In a spring-applied motor brake, a spinning friction disc is squeezed against a fixed plate: this part. It also closes the brake into one unit and joins it to the motor's rear bell. The datum is the bell's flat face.

- The bell has a recess of 75.2 mm diameter, 1.5 deep, with a corner radius of 0.2 at its floor, and three M3 threads at radius 32.5, at 41, 161 and 281 degrees.
- Three sleeves, 6.5 mm outside and 3.2 inside, stand on the plate's other face at the same radius, at 19, 139 and 259 degrees. M3 countersunk screws with 6.72 mm heads pass through them from the bell's side.
- The lining rubs from 48 to 57 mm diameter. The disc's 30 mm nose stands 2.3 mm past the lining.
- Motor leads pass 34.6 mm above the axis.
- Up to 358 N of squeeze, and 6.8 N m to the bell.
- 10,000 a year.

The plate is to lie flat on the bell, so that the squeeze does not bend it. What sets its thickness is the disc's nose. It stands 2.3 mm past the rubbing face, and 2.8 mm of plate keeps it 0.5 off the bell's face. The bore of 33 mm gives the nose 1.5 mm all round.

The same 2.8 mm takes the countersinks. They are 7 mm wide at the face, so the 6.72 heads lie 0.14 below it and do not hold the plate off the bell. About 1 mm of straight hole remains under the cone.

The outside is 75 mm, which the recess centres within 0.1. A sharp edge does not clear the 0.2 radius in the recess's corner: even when centred, a plate with such an edge rides up 0.03 mm and does not lie flat. So the outer edge on the bell's side has a chamfer of 0.3 mm, measured after grinding, which clears the radius even where the plate touches the recess's wall. A flat 33 mm above the axis lets the leads pass. Three plain 3.4 mm holes take the screws into the bell.

DC01 strip is blanked and punched in one die, then ground on both faces, because the lining needs a flat track and the sleeves set the brake's air gap from this face.

The model, in CadQuery:

```python
"""Counter plate. Three countersunk screws hold it on the sleeves, and three more screws hold it on the rear bell."""

import math
import cadquery as cq

M3_CLEAR = 3.4
BRAKE_FLAT = 33  # the phase leads lie over this flat
BRAKE_PCD = 65
SLEEVE_ANGLE, MOUNT_ANGLE = 19, 41
COUNTER_D, COUNTER_BORE, COUNTER_T = 75, 33, 2.8
COUNTER_SINK = 7  # leaves the heads under the plate's face
COUNTER_EDGE = 0.3  # chamfer on the bell's side, clear of the 0.2 radius in the recess's corner


def polar(radius, angle):
    return radius * math.cos(math.radians(angle)), radius * math.sin(math.radians(angle))


def turned(points, angle):
    """Corners (x, y) or (x, y, radius), turned about the axis."""
    c, s = polar(1, angle)
    return [(x * c - y * s, x * s + y * c, *rest) for x, y, *rest in points]


def around(points, count):
    return [p for k in range(count) for p in turned(points, 360 * k / count)]


SLEEVES = around([polar(BRAKE_PCD / 2, SLEEVE_ANGLE)], 3)
BRAKE_SCREWS = around([polar(BRAKE_PCD / 2, MOUNT_ANGLE)], 3)


def flatted(outside, inside, length, edge):
    """A ring of the brake, with its flat on top and its outer edge chamfered at z = 0."""
    beyond_flat = (
        cq.Workplane("XY")
        .box(outside, outside, length, centered=(True, False, False))
        .translate((0, BRAKE_FLAT, 0))
    )
    return (
        cq.Workplane("XY")
        .circle(outside / 2)
        .extrude(length)
        .faces("<Z")
        .chamfer(edge)
        .faces(">Z")
        .workplane(origin=(0, 0, 0))
        .hole(inside)
        .cut(beyond_flat)
    )


plate = (
    flatted(COUNTER_D, COUNTER_BORE, COUNTER_T, COUNTER_EDGE)
    .faces(">Z")
    .workplane(origin=(0, 0, 0))
    .pushPoints(BRAKE_SCREWS)
    .hole(M3_CLEAR)
)

underside = cq.Workplane(cq.Plane(origin=(0, 0, 0), xDir=(1, 0, 0), normal=(0, 0, -1)))
plate = (
    plate.copyWorkplane(underside)
    .pushPoints([(x, -y) for x, y in SLEEVES])
    .cskHole(M3_CLEAR, COUNTER_SINK, 90)
)

result = plate
```
